Design one half of the hub of a 60 mm mecanum wheel for a toy robot. Two halves enclose eight loose rollers for good. Measure from the wheel's mid-plane and axis.

- Roller ends are 5.6 mm balls, eight on each side, evenly spaced on a circle of 25.3 mm radius, 13 mm from the mid-plane. They must turn freely.
- Roller treads are barrels 23.2 mm long, 13.3 mm thick in the middle and 11.4 mm at the ends. Their middles lie 23.4 mm from the axis.
- A clamp with a square 9 mm across drives the hub. Its 24 mm flange bears 1.5 mm from the mid-plane; a 25 mm nut enters from the other side.
- Only the treads may touch the floor.
- Load: 3 N of weight, and 45 N mm of torque.
- One mould must make both halves, for left and right wheels.
- 40,000 a year.

Since one mould makes every half, the joint must fit its own twin. Four pegs stand 45 degrees from four holes; turn one half over and they meet. The pegs fit only where the cups are in line, and are then welded.

Each half is a 1.5 mm web, a drum and a 2 mm flange. The drum is 16 mm in radius at the mid-plane, which clears the treads by about 0.7 mm. Inside, a dish of 14 mm radius lets in the 25 mm nut. Between one roller and the next the wheel stands on the treads' ends and sinks 0.2 mm; the flange's 28 mm radius still stays 1.8 mm off the floor.

The balls sit in 5.8 mm seats with 0.5 mm lead-ins. A slot runs through each cup and widens toward the rim. The floor pushes a roller inward, where the cup bears on both sides of the 1.8 mm slot; outward, the walls still wrap past the ball's middle.

The square hole is 8.92 mm, a light press on the clamp. PA6 is tough and welds well.

The part in build123d (millimetres):

```python
"""Hub half."""

from math import cos, radians, sin
from build123d import *

GRIP = 0.08
PLAY = 0.2  # clearance of moulded running fits
EDGE, LEAD_IN = 0.3, 0.2
WHEEL_R = 30
ROLLERS = 8
FLANGE_R, FLANGE_IN, FLANGE_OUT = 28, 15, 17
DISH_R, DRUM_R, WEB, FLARE = 14, 16, 1.5, 5
WEB_WINDOW, WEB_WINDOW_R = (1.2, 3.5), 13.2
SLOT_ROOT, SLOT_WIDE, NOTCH_ROOT, NOTCH_WIDE = 17.5, 1.8, 24.6, 6.6
BALL_D, BALL_R, BALL_Z = 5.6, 25.3, 13  # the rollers' ball ends: size, circle, and half their distance along the axle
CUP_D, CUP_Z, CUP_LEAD = 8.4, 11.8, 0.5
HUB_PEGS, HUB_PEG_D, HUB_PEG_R, HUB_PEG_TURN = 4, 2.4, 9.5, 180 / ROLLERS  # wherever the pegs fit, the cups are in line
HUB_KEY = 9  # across the flats of the collet's square
UP = (Align.CENTER, Align.CENTER, Align.MIN)
DOWN = (Align.CENTER, Align.CENTER, Align.MAX)


def polar(radius, angle, about=(0, 0)):
    return about[0] + radius * cos(radians(angle)), about[1] + radius * sin(radians(angle))


class Outline(BaseSketchObject):
    """A polygon by its corners, in either order."""

    def __init__(self, *corners, mode=Mode.ADD):
        turn = sum(a[0] * b[1] - a[1] * b[0] for a, b in zip(corners, corners[1:] + corners[:1]))
        super().__init__(Face(Wire.make_polygon(corners if turn > 0 else corners[::-1])), mode=mode)


def trumpet(radius, top, flare):
    """From the web up a drafted wall of that radius, and round a flare to the level top."""
    foot = (radius + 0.25, top - flare)
    return foot, polar(flare, 135, (foot[0] + flare, foot[1])), (foot[0] + flare, top)


def corners(x, y):
    return [(a * x, b * y) for a in (-1, 1) for b in (-1, 1)]


dish, drum = trumpet(DISH_R, FLANGE_OUT, FLARE), trumpet(DRUM_R, FLANGE_IN, FLARE - 2)
seat_r = (BALL_D + PLAY) / 2
with BuildPart() as seat:
    with BuildSketch(Plane.XZ):
        with BuildLine():
            Polyline((0, BALL_Z + seat_r), (0, CUP_Z), (seat_r + CUP_LEAD, CUP_Z), (seat_r, CUP_Z + CUP_LEAD), (seat_r, BALL_Z))
            RadiusArc((seat_r, BALL_Z), (0, BALL_Z + seat_r), -seat_r)
        make_face()
    revolve(axis=Axis.Z)
with BuildPart() as hub:
    with BuildSketch(Plane.XZ):
        with BuildLine():
            Polyline(drum[0], (DRUM_R, 0), (0, 0), (0, WEB), (DISH_R, WEB), dish[0])
            ThreePointArc(*dish)
            Polyline(dish[2], (WHEEL_R, FLANGE_OUT), (WHEEL_R, FLANGE_IN), drum[2])
            ThreePointArc(*drum)
        make_face()
    revolve(axis=Axis.Z)
    with BuildSketch(Plane.XY.offset(FLANGE_IN)):
        with PolarLocations(BALL_R, ROLLERS):
            Circle(CUP_D / 2)
    extrude(amount=CUP_Z - FLANGE_IN)
    with BuildSketch(Plane.XZ):
        Outline((0, 0), (FLANGE_R, 0), (FLANGE_R, FLANGE_OUT - 0.4), (FLANGE_R - 0.5, FLANGE_OUT + 0.1), (0, FLANGE_OUT + 0.1))
    revolve(axis=Axis.Z, mode=Mode.INTERSECT)
    with PolarLocations(BALL_R, ROLLERS):
        add(seat.part, mode=Mode.SUBTRACT)
    with BuildSketch(Plane.XY.offset(FLANGE_OUT)):
        with PolarLocations(0, ROLLERS):
            with Locations(((SLOT_ROOT + FLANGE_R) / 2, 0)):
                SlotOverall(FLANGE_R - SLOT_ROOT, SLOT_WIDE)
            Outline((NOTCH_ROOT, -SLOT_WIDE / 2), (FLANGE_R, -NOTCH_WIDE / 2), (FLANGE_R + 1, 0), (FLANGE_R, NOTCH_WIDE / 2), (NOTCH_ROOT, SLOT_WIDE / 2))
    extrude(amount=CUP_Z - FLANGE_OUT - 0.2, mode=Mode.SUBTRACT)
    with BuildSketch():
        Rectangle(HUB_KEY - GRIP, HUB_KEY - GRIP)
        with PolarLocations(HUB_PEG_R, HUB_PEGS, -HUB_PEG_TURN):
            Circle(HUB_PEG_D / 2)
        with PolarLocations(WEB_WINDOW_R, ROLLERS):
            Rectangle(*WEB_WINDOW)
    extrude(amount=WEB, mode=Mode.SUBTRACT)
    with PolarLocations(HUB_PEG_R, HUB_PEGS, -HUB_PEG_TURN):
        Cone(HUB_PEG_D / 2 + LEAD_IN, HUB_PEG_D / 2, LEAD_IN, align=UP, mode=Mode.SUBTRACT)
    with PolarLocations(HUB_PEG_R, HUB_PEGS, HUB_PEG_TURN):
        Cylinder((HUB_PEG_D + GRIP) / 2, WEB - 0.1, align=DOWN)
    chamfer(hub.edges().group_by(Axis.Z)[0], EDGE)

result = hub.part
```
